The fork at the end of a robot's forearm holds the tilting tool head and the gears that drive it. Datum: wrist centre, x forward, y left, z up.

- Forearm face at x = -195: 84 mm spigot, M10 threads at y = ±19, z = ±49.5; 8 mm dowels at z = 54 and -51.
- Head: 84 mm wide, tilts ±120°, sweeps back to x = -66.
- Its reducer, right: face at y = -53, 90 mm pilot, eight M4 on a 102 mm circle. Its journal, left: 45 mm cartridge at x = 0.
- Cross shafts in 45 mm cartridges at x = -130 right, -120 left; 12 mm idler pins halfway to the centre.
- Two inputs on the x axis, in bearings of 47 and 24 mm.
- Seal housing, behind the larger bearing and in the same 47 mm bore: face at x = -189.5, four M4 on a 59 mm circle.
- Each cartridge: flange seat at y = ±60, four M4 on a 56 mm circle.

The head carries 20 kg; tilt torque peaks at 96 N m. The gears run in oil; IP67. Every kilogram here loads the whole arm. 1,500 yearly.

Mass at the wrist counts most, so the fork is A356, cast round sand cores, treated to T6 and milled from five sides.

The cheeks stand 88 mm apart, 2 mm clear of the head on each side. The throat is at x = -79, about 13 mm behind the head's sweep. Each cheek is 25 mm thick and has a pocket 9 mm deep in its outer face for a spur train. A lid on each side closes it, held by ten M4 screws.

Each train's shaft and pin seats are bored from one side in one set-up, which sets the gear centres at 65 mm on the right and 60 mm on the left. Bores from the back take the two input bearings, so both inputs line up with the forearm's pilot.

Four M10 screws go in from the throat, through the body and into the forearm. With the dowel holes, that lets the wrist come off as a unit. Drilled ways let the oil reach both pockets. The reducer's eight threads start in the right pocket and run out through the cheek into the gap, so its screws go in with anaerobic sealing paste; without it oil creeps out along them.

The model, in CadQuery:

```python
"""Wrist fork."""

import math
import cadquery as cq

PITCH = {3: 0.5, 4: 0.7, 5: 0.8, 6: 1, 8: 1.25, 10: 1.5, 12: 1.75, 16: 1.5, 32: 1.5}
WAYS = {"+X": (1, 0, 0), "-X": (-1, 0, 0), "+Y": (0, 1, 0), "-Y": (0, -1, 0), "+Z": (0, 0, 1), "-Z": (0, 0, -1)}
CENTRE = [(0, 0)]
SHIM = 0.5
LEAD_IN = 0.6
STOCK = 3
DRILL_POINT = 140
TAP_RUN_OUT = 2.5


def polar(radius, angle, centre=(0, 0)):
    return (centre[0] + radius * math.cos(math.radians(angle)), centre[1] + radius * math.sin(math.radians(angle)))


def ring(circle, count, first=0, centre=(0, 0)):
    return [polar(circle / 2, first + 360 * k / count, centre) for k in range(count)]


def both_sides(points):
    return [(u, side * v) for u, v in points for side in (1, -1)]


FOREARM_LENGTH = 795
BEARINGS = {"6005": (25, 47, 12)}
TUBE_END = 600
WRIST_R = 66
FORK_BACK, THROAT, FORK_GAP, FORK_SIDE, POCKET_FLOOR, CHEEK_R, TAIL_R = TUBE_END - FOREARM_LENGTH, -80, 44, 69, 60, 67, 49
CROSS_5, CROSS_6 = -130, -120  # the two cross shafts
SIDE_RIM = 11.5
WRIST_BOLTS, WRIST_PILOT = both_sides([(19, 49.5), (-19, 49.5)]), 84
# two long dowels guide the wrist before its inputs meet the drive shafts; the first clocks it
GUIDE_LONG, GUIDE_HOLES, GUIDE_D, GUIDE_DEPTH = 60, [(0, 54), (0, -51)], 8, 16
HOLLOW_BACK = 37
APEX_5 = FOREARM_LENGTH + CROSS_5
SLEEVE_BEARING, PILOT_FLOOR = APEX_5 - HOLLOW_BACK - SHIM - BEARINGS["6005"][2], TUBE_END + 5.5
SEAL_HOUSING_HOLES = ring(59, 4, 45)
CASE_5_PILOT = 90
CASE_5_HOLES = ring(102, 8, 22.5)
SIDE_BOLTS = both_sides([polar(62, 25), polar(62, 80), (-48, 55.9), (-104, 48.1), polar(44, 140, (CROSS_5, 0))])
FORK_PLUG = [(-108, 0)]


def outline(points):
    """A polygon; a point's third number is its own corner radius."""
    sketch = cq.Sketch().polygon([p[:2] for p in [*points, points[0]]])
    for x, y, *radius in points:
        if radius:
            sketch = sketch.reset().vertices(cq.selectors.NearestToPointSelector((x, y, 0))).fillet(radius[0])
    return sketch.reset()


def turned(points):
    """Revolves (x, radius) points about the x axis."""
    return cq.Workplane("XY").placeSketch(outline(points)).revolve(360, (0, 0, 0), (1, 0, 0))


def cheek(level, grow=0):
    """Two circles and the tangents between them, drawn at y = level."""
    ra, rb, b = CHEEK_R + grow, TAIL_R + grow, (CROSS_5, 0)
    spread = math.degrees(math.acos((ra - rb) / abs(CROSS_5)))
    return (
        cq.Workplane("XZ", origin=(0, level, 0))
        .moveTo(*polar(ra, 180 + spread))
        .threePointArc(polar(ra, 0), polar(ra, 180 - spread))
        .lineTo(*polar(rb, 180 - spread, b))
        .threePointArc(polar(rb, 180, b), polar(rb, 180 + spread, b))
        .close()
    )


def tools(profile, way, level, points):
    """Revolved (radius, z) cutters with their z along way; a point's two coordinates are the other two axes in their order."""
    tool = cq.Workplane("XZ").polyline(profile).close().revolve(360, (0, 0, 0), (0, 1, 0)).val()
    x_dir = (0, 1, 0) if way[-1] == "X" else (1, 0, 0)
    placed = []
    for u, v in points:
        origin = {"X": (level, u, v), "Y": (u, level, v), "Z": (u, v, level)}[way[-1]]
        placed.append(tool.moved(cq.Plane(origin, x_dir, WAYS[way]).location))
    return cq.Workplane("XY").newObject(placed)


def bore(way, level, points, d, depth=0, above=0):
    r = d / 2
    return tools([(0, above), (r, above), (r, -depth), (0, -depth)], way, level, points)


def fit(way, level, points, d, depth):
    r = d / 2
    return tools([(0, 0), (r + LEAD_IN, 0), (r, -LEAD_IN), (r, -depth), (0, -depth)], way, level, points)


def ream(way, level, points, d, depth):
    r, point = d / 2, 1 / math.tan(math.radians(DRILL_POINT / 2))
    return tools([(0, 0), (r, 0), (r, -depth - 1), (0, -depth - 1 - r * point)], way, level, points)


def tap(way, level, points, d, depth):
    r, point = d / 2, 1 / math.tan(math.radians(DRILL_POINT / 2))
    core, floor = r - PITCH[d] / 2, depth + TAP_RUN_OUT * PITCH[d]
    profile = [(0, 0), (r, 0), (r, -depth), (core, -depth), (core, -floor), (0, -floor - core * point)]
    return tools(profile, way, level, points)


# outside of the casting
outside = (
    cheek(0, 2)
    .extrude(FORK_SIDE + STOCK, taper=1.5)
    .mirror("XZ", union=True)
    .union(turned([
        (FORK_BACK - 5, 0), (FORK_BACK - 2, WRIST_R), (FORK_BACK + 20, WRIST_R, 60), (FORK_BACK + 50, WRIST_R - 3, 60),
        (-72, WRIST_R - 3, 20), (-40, 52), (-40, 0)]))
)

# cores: the throat, and the hollow for the shafts
throat_core = (
    cq.Workplane("XZ", origin=((THROAT + 1 + 95) / 2, 0, 0))
    .placeSketch(cq.Sketch().rect(95 - (THROAT + 1), 190).vertices().fillet(10).reset())
    .extrude(FORK_GAP, taper=1.5)
    .mirror("XZ", union=True)
    .faces("<Y or >Y").edges().fillet(5)
)
shaft_core = (
    turned([(FORK_BACK - 42, 0), (FORK_BACK - 40, 19), (CROSS_6 + 26, 19, 4), (CROSS_6 + 26, 0)])
    .union(cq.Workplane("ZX", origin=(CROSS_6, 0, 0)).circle(37 / 2).extrude(100, taper=1.2))
    .union(cq.Workplane("XZ", origin=(CROSS_5, 0, 0)).circle(37 / 2).extrude(100, taper=1.2))
)
part = outside.cut(throat_core).cut(shaft_core)

# back: tube pilot, bearings and gear room
part = (
    part.cut(bore("-X", FORK_BACK, CENTRE, 150, above=8))
    .cut(fit("-X", FORK_BACK, CENTRE, WRIST_PILOT, PILOT_FLOOR - TUBE_END))
    .cut(fit("-X", PILOT_FLOOR - FOREARM_LENGTH, CENTRE, 47, SLEEVE_BEARING + 12 - PILOT_FLOOR))
    .cut(bore("-X", CROSS_6 + 30, CENTRE, 44, above=78))
    .cut(tap("-X", PILOT_FLOOR - FOREARM_LENGTH, SEAL_HOUSING_HOLES, 4, 8))
    .cut(fit("-X", CROSS_6 + 30, CENTRE, 24, 6))
    .cut(bore("-X", CROSS_6 + 37, CENTRE, 20, above=1))
)

# wrist screws and dowels
part = part.cut(bore("-X", FORK_BACK, WRIST_BOLTS, 11, THROAT - FORK_BACK + 2))
for at, play in zip(GUIDE_HOLES, (0.1, 0.3)):
    part = part.cut(ream("-X", FORK_BACK, [at], GUIDE_D + play, GUIDE_LONG - GUIDE_DEPTH + 1))
part = part.cut(bore("+X", THROAT, WRIST_BOLTS, 18, above=6))

# oil plug
part = part.cut(bore("+Z", 60, FORK_PLUG, 24, above=8)).cut(bore("+Z", 60, FORK_PLUG, 16, 42))

# gear pockets in the two sides
for way, side, cross, shafts, oil_way in (("+Y", 1, CROSS_6, [(CROSS_6, 0), (0, 0)], -156), ("-Y", -1, CROSS_5, [(CROSS_5, 0)], -95)):
    floor = side * POCKET_FLOOR
    part = (
        part.cut(bore(way, side * FORK_SIDE, [(-60, 0)], 280, above=4))  # cover seat
        .cut(cheek(floor, -SIDE_RIM).extrude(-side * (FORK_SIDE - POCKET_FLOOR)))
        .cut(fit(way, floor, shafts[:1], 45, POCKET_FLOOR - 6))  # cartridge seat
    )
    for p in shafts[1:]:
        part = part.cut(fit(way, floor, [p], 45, 17))  # trunnion seat
    part = (
        part.cut(tap(way, floor, [p for c in shafts for p in ring(56, 4, 45, c)], 4, 10))  # cartridge screws
        .cut(fit(way, floor, [(cross / 2, 0)], 12, 11))  # idler pin
        .cut(tap(way, side * FORK_SIDE, SIDE_BOLTS, 4, 9))  # cover screws
        .cut(bore(way, floor, both_sides([(oil_way, 16)]), 8, 53))  # oil ways
    )

# reducer 5
part = (
    part.cut(bore("-Y", -POCKET_FLOOR, CENTRE, 2 * (CHEEK_R - SIDE_RIM), 7))
    .cut(fit("-Y", -53, CENTRE, CASE_5_PILOT, 10))
    .cut(bore("-Y", -53, CASE_5_HOLES, 4, 53 - FORK_GAP))
)

# one of the two drilled dots that stand in line across a joint when its axis is at zero
part = part.cut(bore("+Z", CHEEK_R + 0.5, [(0, FORK_GAP + 5)], 3, 2, above=3))

result = part
```
